A small upright shaft carries the turntable of a treat toy and is wanted 100,000 times a year. Heights run from its lower end: plain bushes with 3.2 mm bores support it at 0 to 6 and 22.1 to 28.1 mm, a pinion with a 3.2 mm bore turns freely on it at 6.5 to 14.5, a nylon ratchet cup sits at 14.6 to 20.2, an acetal drive hub at 28.5 to 37.3, and the turntable's knob is steadied by its upper end, up to 41.8 mm. Cup and hub have 3.0 mm bores and must not slip at 27 mN m; the cup and then the pinion go on from below, the upper bush and then the hub from above. Washing water and crumbs may get at the top.

Torque hardly matters here: 16 × 27 / (π × 3³) is about 5 MPa. Holding two plastic hubs, and getting everything on in order, decides the shape.

I use 3 mm stainless 304 wire, which needs no plating where water reaches it, cut to 41.8 mm with 0.3 mm chamfers at both ends. The shank runs in the bushes and the pinion as it is, with 0.2 mm of play.

Two straight knurls are rolled up to 3.15 mm, at 15.1 to 19.8 and 28.9 to 34.8 mm. Their crests bite into the 3.0 mm bores, yet the upper bush still slides over the drive hub's knurl with 0.05 mm to spare. A flat or cross pin would need a second operation and a matching hub. Neither hub has to pass the other's knurl, since they come from opposite ends.

CAD program (CadQuery, mm):

```python
"""Rotor shaft, upright on Z. Its lower end is at z = 45.2: take 45.2 off any z to get the height from that end."""

import cadquery as cq

THIN = 1.5  # of the inner mouldings
LEAD_IN = 0.3
SHAFT_D = 3
SHAFT_Z = (45.2, 87)
KNURL_GRIP = 0.15
PAWL_Z = (57.7, 59.7)
CUP_TOP = 65.4
ROTOR_CONE = [(18, 71.5), (4.5, 84)]  # r, z
DRIVE_HUB_Z = (73.7, ROTOR_CONE[1][1] - THIN)
KNURLS = [(PAWL_Z[1] + 0.6, CUP_TOP - 0.4), (DRIVE_HUB_Z[0] + 0.4, DRIVE_HUB_Z[1] - 2.5)]  # straight knurls in cup and drive hub


def shaft_profile(knurls=KNURLS):
    """Radius and height. The knurls are raised from the plain wire: their crests bite into bores of the wire's size, and a bush still passes over them."""
    r, (low, high), crest = SHAFT_D / 2, SHAFT_Z, (SHAFT_D + KNURL_GRIP) / 2
    bands = [corner for start, end in knurls for corner in ((r, start - LEAD_IN), (crest, start), (crest, end), (r, end + LEAD_IN))]
    return [(0, low), (r - LEAD_IN, low), (r, low + LEAD_IN), *bands, (r, high - LEAD_IN), (r - LEAD_IN, high), (0, high)]


# the knurls are drawn smooth, at their crests
result = cq.Workplane("XZ").polyline(shaft_profile()).close().revolve(360, (0, 0, 0), (0, 1, 0))
```
